Two thin wire links steer the wings of a small moving bird. Their lower ends turn on this piece, which is fixed partway up the bird's slender stem and is in full view.
- Stem: a brass tube, 1.6 mm outside, upright. A rod slides inside it, so the tube must not be pierced or squeezed.
- Pivots: two, horizontal and parallel, 3.2 mm to each side of the tube's axis and 74.5 mm above its foot.
- Each pivot is an M1.6 x 3 screw with a 3.2 mm head, through a bush 0.9 mm long. The bush's middle lies 2.45 mm in front of the tube's axis.
- The link's eye on the bush is 3.5 mm across.
- Load: 0.1 N per link in use, 1.5 N when somebody presses a wing.
- 400 a year. It should look as small as it can.

The screw heads and eyes set the size. An eye of 3.5 mm centred 3.2 out reaches 4.95 mm from the tube, so 10 mm of length just backs both, and 4 mm of height backs the heads. A slice of 4 mm square brass bar gives this with one saw cut at each end, and its front face, 2 mm from the axis, puts the bushes' middle at 2.45.

The tube passes through a 1.65 mm hole with a small countersink below and is soldered, which neither pierces nor squeezes it. Brass suits both solder and stem. Between this hole and each thread 1.6 mm of metal remains.

The M1.6 holes are blind, so the back stays plain. The screw enters 3 − 0.9 = 2.1 mm, the thread is 2.65 deep, and the drill stops about 0.4 mm short of the back.

The model, in build123d:

```python
"""Anchor block. The tube's axis is the z axis; z = 0 is the height of the pivots, 74.5 above the tube's foot, and the front faces -x."""

from build123d import *

SIDES = (-1, 1)
TUBE_HOLE = 1.65
ANCHOR_L = 10
ANCHOR_T = 4
ANCHOR_SCREW_Y = 3.2
M16 = 1.6
M16_CORE = 1.25
ANCHOR_TAP_DEPTH, ANCHOR_DRILL_DEPTH = 2.65, 3.2  # blind, so that the block's back stays plain
LEAD_IN = 0.3


def drilled(d, depth):
    """The room that a twist drill leaves, from z = 0 downward."""
    with BuildPart(mode=Mode.PRIVATE) as hole:
        with BuildSketch(Plane.XZ):
            Polygon((0, 0), (0, -depth - 0.3 * d), (d / 2, -depth), (d / 2, 0), align=None)
        revolve(axis=Axis.Z)
    return hole.part


with BuildPart() as block:
    Box(ANCHOR_T, ANCHOR_L, ANCHOR_T)
    with Locations(Plane((0, 0, -ANCHOR_T / 2), z_dir=(0, 0, -1))):
        CounterSinkHole(TUBE_HOLE / 2, TUBE_HOLE / 2 + LEAD_IN, counter_sink_angle=90)
    with Locations(*[Plane((-ANCHOR_T / 2, s * ANCHOR_SCREW_Y, 0), z_dir=(-1, 0, 0)) for s in SIDES]):
        add(drilled(M16_CORE, ANCHOR_DRILL_DEPTH), mode=Mode.SUBTRACT)
        Hole(M16 / 2, ANCHOR_TAP_DEPTH)

result = block.part
```
